When a 2.1 t inspection frame is craned onto a flooded reactor vessel, two upright steel studs steer it down. This part lines the bush that slides over a stud, and must not score it. The bush is aluminium, 250 mm in bore and 265 mm long. Measured from its mid-height, it has three 13.5 mm radial holes at -100, 0 and +100 mm, all on one side. The sliding bore for the stud is 190 mm, and the liner must catch a stud that stands 15 mm off centre. The frame may lean on the stud with 2 kN. Friction pushes the liner up while the frame goes down, and pulls it down when the frame is lifted. Four are needed a year, for use under water.

Acetal slides on wet steel without scoring it, and at four a year it is turned from stock.

The body is 249.4 mm in diameter, so it slips into the bush from below. Under the bush it spreads into a lip 272 mm wide and 15 mm thick. That lip takes the upward push of lowering, when the frame leans hardest on the stud.

The lower mouth has an 18 mm chamfer, which opens it to 226 mm and covers the 15 mm error. The top stands 22 mm above the bush, so a stud leaves over plastic and not over the aluminium edge.

Three M12 threads face the bush's holes. They hold the liner on the way up and draw it against one side, which takes out the play. The wall is 29.7 mm, deep enough for a good length of thread while the screw tips stay back from the stud.

The model, in build123d:

```python
"""Guide liner."""

import math
from build123d import *

BUSH_BORE = 250
BUSH_H = 265
LINER_BORE, LINER_LIP_D, LINER_LIP, LINER_RIM = 190, 272, 15, 22
LINER_SCREW_ANGLE = -62
LINER_SCREW_HEIGHTS = (-100, 0, 100)
HIGH = (Align.CENTER, Align.CENTER, Align.MAX)


def at_angle(radius, angle):
    return radius * math.cos(math.radians(angle)), radius * math.sin(math.radians(angle))


def facing(point, normal):
    return Plane(point, z_dir=normal).location


def radial(radius, z, angles):
    return [facing((*at_angle(radius, a), z), (*at_angle(1, a), 0)) for a in angles]


def bores(d, depth, places):
    with Locations(*places):
        Cylinder(d / 2, depth, align=HIGH, mode=Mode.SUBTRACT)


def half_section(*points):
    """Section of a turned piece from (diameter, z) corners; a third number chamfers that corner."""
    flat, outline = [Vector(p[0] / 2, p[1]) for p in points], []
    for k, p in enumerate(points):
        sides = (flat[k - 1], flat[(k + 1) % len(flat)])
        outline += [flat[k] + (q - flat[k]).normalized() * p[2] for q in sides] if len(p) > 2 else [flat[k]]
    return Face(Wire.make_polygon([(p.X, 0, p.Y) for p in outline]))


def liner_screws(d):
    return [place for z in LINER_SCREW_HEIGHTS for place in radial(d / 2, z, [LINER_SCREW_ANGLE])]


low, d = -BUSH_H / 2, BUSH_BORE - 0.6
with BuildPart() as liner:
    revolve(half_section((LINER_BORE, low - LINER_LIP, 18), (LINER_LIP_D, low - LINER_LIP, 2), (LINER_LIP_D, low), (d, low), (d, LINER_RIM - low, 2), (LINER_BORE, LINER_RIM - low, 2)), Axis.Z)
    bores(12, 40, liner_screws(BUSH_BORE))

result = liner.part
```
